Two fins stand in a V on a drone's foam tail. Each is carried by two carbon rods that end inside the body. This part holds the forward pair and, with a similar frame 68 mm further aft, sets the fins' angle.

Datum: centre plane x = 0, belly datum z = 0, in mm.

- Body section here: 104 wide, from z = 48 to z = 141, foam wall 6.
- Rods: 3 in diameter. Their inner ends lie at x = ±14.7, z = 91.7, and they rise outward at 37°.
- The rods are pushed in from the sides after the body is closed.
- Fin lift is up to 8 N each, shared with the aft frame.
- Three 3 mm motor leads pass low down. Two servo leads and cooling air pass above them.
- Yearly need: 500.

The fins' angle depends on where the rods lie, so the slots must be accurate and the foam cannot be trusted with them. I cut the frame by laser from 3 mm plywood.

Each rod gets a slot 3.3 mm wide, open at the rim, which rises at 37° and stops at the rod's inner end. The rod slides in from outside until it meets that end, and glue fills the 0.15 mm on each side. The rim sits 1 mm deep in the foam wall.

The leads and the air share two round holes on the centre line: 36 mm at z = 74 for the motor leads and 28 mm at z = 117 for the servo leads. Nearly 5 mm of wood remains between the lower hole and the slots. Below that hole only about 3 mm is left, which is acceptable because the rim there is glued into the foam.

The part in build123d (millimetres):

```python
"""Front tail former."""

import math
from build123d import *

HULL = [(0, 4, 56, 64, 2), (3, 12, 48, 72, 2), (10, 22, 39, 81, 2.1), (22, 32, 30, 90, 2.2), (60, 51, 16, 106, 2.3),
        (105, 66, 8, 120, 2.4), (163, 80, 3, 133, 2.5), (255, 90, 0.3, 149, 2.6), (360, 88, 0.3, 158, 2.7),
        (450, 81, 1, 160, 2.8), (550, 74, 7, 157, 2.8), (642, 68, 24, 149, 2.6), (690, 60, 37, 144, 2.5),
        (780, 43, 58, 138, 2.2), (824, 34, 66, 134, 2), (872, 22, 78, 122, 2)]
THRUST_Z = 100
WALL = 6
SEAM_LEAN = 0.04  # draft at the centre seam
GLUE, CUT_PLAY = 0.05, 0.15  # bond line; room on each side in a laser-cut seat
FIN_ANGLE, FIN_Z = 37, 88
FIN_INCIDENCE = 5  # nose down about the rear stiffener, so that it cruises with the ruddervators nearly level
STIFFENERS, STIFFENER_D, STIFFENER_ROOT = ((734, 164), (802, 218)), 3, 14  # y, outer end
FIN_PIVOT = STIFFENERS[1][0]
PLY = 3
MOTOR_PORT_D = 18
MOTOR_PORT_DROP = 17


def sin(degrees):
    return math.sin(math.radians(degrees))


def cos(degrees):
    return math.cos(math.radians(degrees))


def even(rows, shares):
    """Rows at those shares of the way along curves that pass through the given rows and never overshoot them."""
    steps = [math.hypot(b[0] - a[0], max(abs(v - u) for u, v in zip(a[1:], b[1:]))) for a, b in zip(rows, rows[1:])]
    rates = [[(v - u) / h for u, v in zip(a, b)] for a, b, h in zip(rows, rows[1:], steps)]
    slopes = [rates[0], *([2 * p * q / (p + q) if p * q > 0 else 0 for p, q in zip(a, b)] for a, b in zip(rates, rates[1:])), rates[-1]]
    out = []
    for share in shares:
        s, k = share * sum(steps), 0
        while k < len(steps) - 1 and s > steps[k]:
            s, k = s - steps[k], k + 1
        t, h = s / steps[k], steps[k]
        out.append([(1 + 2 * t) * (1 - t) ** 2 * a + t * (1 - t) ** 2 * h * p + t * t * (3 - 2 * t) * b + t * t * (t - 1) * h * q
                    for a, b, p, q in zip(rows[k], rows[k + 1], slopes[k], slopes[k + 1])])
    return out


FINE_HULL = even(HULL, [k / 900 for k in range(901)])


def hull_row(y, inset=0.0):
    """The fuselage's row at y, so far under its skin."""
    a, b = next(((a, b) for a, b in zip(FINE_HULL, FINE_HULL[1:]) if y <= b[0]), FINE_HULL[-2:])
    rates = [(v - u) / (b[0] - a[0]) for u, v in zip(a, b)]
    return [u + rate * (y - a[0]) + way * inset * math.hypot(1, rate) for u, rate, way in zip(a, rates, (0, -1, 1, -1, 0))]


def flank(row, side=1):
    """One side of a fuselage section, from the belly seam to the back seam."""
    y, half, low, high, n = row
    points = []
    for k in range(11):
        s, c = sin(18 * k), cos(18 * k)
        r = (abs(s) ** n + abs(c) ** n) ** (-1 / n)
        points.append(Vector(side * half * r * s, y, (low + high) / 2 - (high - low) / 2 * r * c))
    run = half * math.pi / 10
    return Edge.make_spline(points, [Vector(side * way, 0, SEAM_LEAN) * run for way in (1, -1)], parameters=list(range(11)), scale=False)


def hull_section(row, whole=True):
    return Wire([flank(row), flank(row, -1) if whole else Edge.make_line((0, row[0], row[2]), (0, row[0], row[3]))])


def across(y):
    """The place of a former: its x across, its y up."""
    return Location((0, y, 0), (90, 0, 0))


def former_face(y, grow=0.0):
    """A former's outline at y, which sits 1 deep in the wall."""
    return Face(across(y).inverse() * hull_section(hull_row(y, WALL - 1 - grow)))


TAIL_HOLES = (((74, 36), (117, 28)), ((THRUST_Z - MOTOR_PORT_DROP, MOTOR_PORT_D), (115, 20)))  # height and diameter: motor leads below, servo leads and air above
k = 0

rise = (STIFFENERS[k][0] - FIN_PIVOT) * sin(FIN_INCIDENCE)
with BuildPart() as part:
    with BuildSketch():
        add(former_face(STIFFENERS[k][0]))
        for z, d in TAIL_HOLES[k]:
            with Locations((0, z)):
                Circle(d / 2, mode=Mode.SUBTRACT)
        with Locations(*(Pos(0, FIN_Z) * Rot(0, 0, a) * Pos(STIFFENER_ROOT - GLUE, way * rise) for a, way in ((FIN_ANGLE, 1), (180 - FIN_ANGLE, -1)))):
            Rectangle(70, STIFFENER_D + 2 * CUT_PLAY, align=(Align.MIN, Align.CENTER), mode=Mode.SUBTRACT)
    extrude(amount=PLY / 2, both=True)

result = part.part
```
